An upright shaft carries the beating tail of an underwater robot. A gear turns it inside a sealed case, and both of its ends stand in the sea. Heights are from the inner face of the lower tail arm.

- The upper arm's inner face is at 54.2. Each arm drives through a 7 mm slot, and is 7 thick with a 3 mm boss outside.
- Each arm is held by a cap with an M4 screw that reaches 2.7 past the arm's inner face.
- Bushes of 12.1 bore lie at 0.1 to 6.6 and 47.6 to 54.1.
- X-rings sit at 8.1 and 46.1, and close to about 11.3 across when no shaft is in them. They are fitted over the shaft's ends once it is in place, and the bushes after them.
- The gear has a 12 mm bore and a 3 mm cross pin at 14.6.
- Torque is 3 N m, 6 at peak, swinging ±40°.
- 20 a year.

Sea water at both ends calls for stainless 316, but it is soft under a rubbing seal. The shaft is therefore turned, hard-chromed and then ground to 11.96 mm over the chrome.

Each end narrows to a 10.5 mm tongue, which passes an empty X-ring without touching it. A 2 mm cone then spreads the ring onto its track. Flats 6.95 mm apart enter the arms' slots, each held to ±0.02 mm so that play stays small. The tongues are 6.8 mm long, so they end inside the arms and the caps can pull down. Each end is tapped M4, 11 mm deep.

Counted only as a 6.95 mm tube round its thread, one tongue carrying all 6 N m sees 16 × 6,000 × 6.95 / (π × (6.95⁴ - 4⁴)) = 102 MPa in shear. The 3 mm pin sees 6,000 / 11.96 / 7.07 = 71 MPa in shear. The hole lies between the two seals, clear of both tracks.

The part in build123d (millimetres):

```python
"""Pivot shaft, upright: z = 0 lies 22.1 above the inner face of the lower tail arm."""

import math
from build123d import *

TAIL_Z = 10
PIVOT_D = 12
PIVOT_FLATS = 7
TONGUE = 6.8
TONGUE_D, PIVOT_CONE = 10.5, 2  # the tongues pass through the seals without touching them, and a 20 degree cone leads on to the track
PIVOT_SHAFT_D = PIVOT_D - 0.04
TONGUE_WIDTH = PIVOT_FLATS - 0.05
WHEEL_PIN = 17.5
CASE_TOP = 31
LID_BOTTOM = -21
ARM_LOW, ARM_HIGH = LID_BOTTOM - 1.1, CASE_TOP + 1.1
BASE = (Align.CENTER, Align.CENTER, Align.MIN)


def polar(radius, angle):
    return radius * math.cos(math.radians(angle)), radius * math.sin(math.radians(angle))


def down(x, y, z):
    return Plane((x, y, z), (1, 0, 0), (0, 0, -1)).location


def radial(radius, angle, z):
    """On a round piece, looking outward."""
    return Plane((*polar(radius, angle), z), (0, 0, 1), (*polar(1, angle), 0)).location


def block(x0, x1, y0, y1, z0, z1):
    return Solid.make_box(x1 - x0, y1 - y0, z1 - z0, Plane((x0, y0, z0)))


def turn(*steps, mode=Mode.ADD):
    """Revolves a stepped round, each step (diameter, from z, to z)."""
    with BuildSketch(Plane.XZ) as outline:
        for d, z0, z1 in steps:
            with Locations((d / 4, (z0 + z1) / 2)):
                Rectangle(d / 2, abs(z1 - z0))
    add(Solid.revolve(outline.sketch.face(), 360, Axis.Z), mode=mode)


def rims(part, *where):
    """The round edges about the axis at each (diameter, z)."""
    return [e for e in part.edges().filter_by(GeomType.CIRCLE)
            if any(abs(2 * e.radius - d) < 0.005 and (e.arc_center - Vector(0, 0, z)).length < 0.005 for d, z in where)]


def bore(places, d, depth, sink=0, head=None, point=False):
    """Holes down each place's z, with a countersink, a counterbore (diameter, depth) or a drill's point."""
    tip = depth + point * 0.3 * d
    mouth = [(sink / 2, 3), (sink / 2, 0), (d / 2, (d - sink) / 2)] if sink else [(head[0] / 2, 3), (head[0] / 2, -head[1]), (d / 2, -head[1])] if head else [(d / 2, 0.5)]
    outline = Wire.make_polygon([(r, 0, z) for r, z in [(0, mouth[0][1]), *mouth, (d / 2, -depth), (0, -tip)]])
    drill = Solid.revolve(Face(outline), 360, Axis.Z)
    add([place * drill for place in places], mode=Mode.SUBTRACT)


def cut(*solids):
    add(list(solids), mode=Mode.SUBTRACT)


d, low, high, flat = PIVOT_SHAFT_D, ARM_LOW - TONGUE, ARM_HIGH + TONGUE, TONGUE_WIDTH / 2
with BuildPart() as shaft:
    turn((TONGUE_D, low, ARM_LOW + PIVOT_CONE), (d, ARM_LOW + PIVOT_CONE, ARM_HIGH - PIVOT_CONE), (TONGUE_D, ARM_HIGH - PIVOT_CONE, high))
    with Locations(Pos(0, 0, ARM_HIGH - PIVOT_CONE), down(0, 0, ARM_LOW + PIVOT_CONE)):
        Cone(d / 2, TONGUE_D / 2, PIVOT_CONE, align=BASE)
    chamfer(rims(shaft, (TONGUE_D, low), (TONGUE_D, high)), 0.5)
    cut(*(block(-d, d, *y, *z) for y in ((flat, d), (-d, -flat)) for z in ((low - 1, ARM_LOW), (ARM_HIGH, high + 1))))
    bore([Pos(0, 0, high), down(0, 0, low)], 4, 11)
    bore([radial(d / 2, 90, TAIL_Z - WHEEL_PIN)], 3, PIVOT_D + 1)

result = shaft.part
```
